A grinder's work cradle of about 300 kg tilts by 25° on this fixed horizontal shaft, which also holds a worm wheel still against an estimated 400 N m. Measured along the shaft from the wheel's middle, a 60.05 mm bore in the base runs from −190 to −128 mm and one in a bracket from 90 to 136 mm, its last 7.8 mm filled by a cap; between them lie the cradle's two greased bronze bushes, 60.05 mm in bore, 30 mm long and centred at −113 and 75 mm, and the wheel, with a 60 mm bore 50 mm long. Base and wheel have keyways on top for keys of 18 x 11 x 50 mm, centred at −160 and 0 mm; neighbours slide on from both ends, grinding adds 300 N, and 20 shafts are needed a year.

Everything slides on from one end or the other, so the shaft is a plain 60 mm bar without a shoulder. It is turned from 42CrMo4 and ground over its whole length, because bushes, wheel and both supports share that one diameter. At 318 mm long it stops 0.2 mm short of the cap, and 2 mm chamfers lead it into the bores.

The torque runs from the wheel's key to the base's key. At a key seat it gives 400 N m / 39,500 mm³ = 10 MPa. If the whole 3,240 N hung in the middle of the 218 mm between the supports, bending from it alone would be 3,240 x 218 / 4 / 18,300 = 9.7 MPa.

Both key seats are 18 mm wide, 7 mm deep and 50 mm long, and lie on the same side to match the keyways. A key with round ends bears on 32 mm of straight flank: 400 N m / 30 mm = 13.3 kN, or 60 MPa on the seat's wall.

The model, in OpenSCAD:

```openscad
// Trunnion.

$fn = 96;

TRUNNION_D = 60;
TRUNNION_KEY_L = 50;
TRUNNION_KEY_W = 18;  // DIN 6885: width
TRUNNION_KEY_DEPTH = 7;  // DIN 6885: depth in the shaft
TRUNNION_SPAN = [-190, 128];
TRUNNION_KEYS = [-160, 0];
LEAD = 2;

// A shaft along z over span, with both ends chamfered by lead.
module shaft(d, span, lead) {
    r = d / 2;
    rotate_extrude()
        polygon([
            [0, span[0]],
            [r - lead, span[0]],
            [r, span[0] + lead],
            [r, span[1] - lead],
            [r - lead, span[1]],
            [0, span[1]]
        ]);
}

// The pocket of a DIN 6885 key in a shaft along z, on its +y side.
module keyseat(d, middle, length, w, depth) {
    translate([0, d, middle])
        rotate([90, 0, 0])
            linear_extrude(d / 2 + depth)
                hull()
                    for (side = [-1, 1])
                        translate([0, side * (length - w) / 2])
                            circle(d = w);
}

difference() {
    shaft(TRUNNION_D, TRUNNION_SPAN, LEAD);
    for (middle = TRUNNION_KEYS)
        keyseat(TRUNNION_D, middle, TRUNNION_KEY_L, TRUNNION_KEY_W, TRUNNION_KEY_DEPTH);
}
```
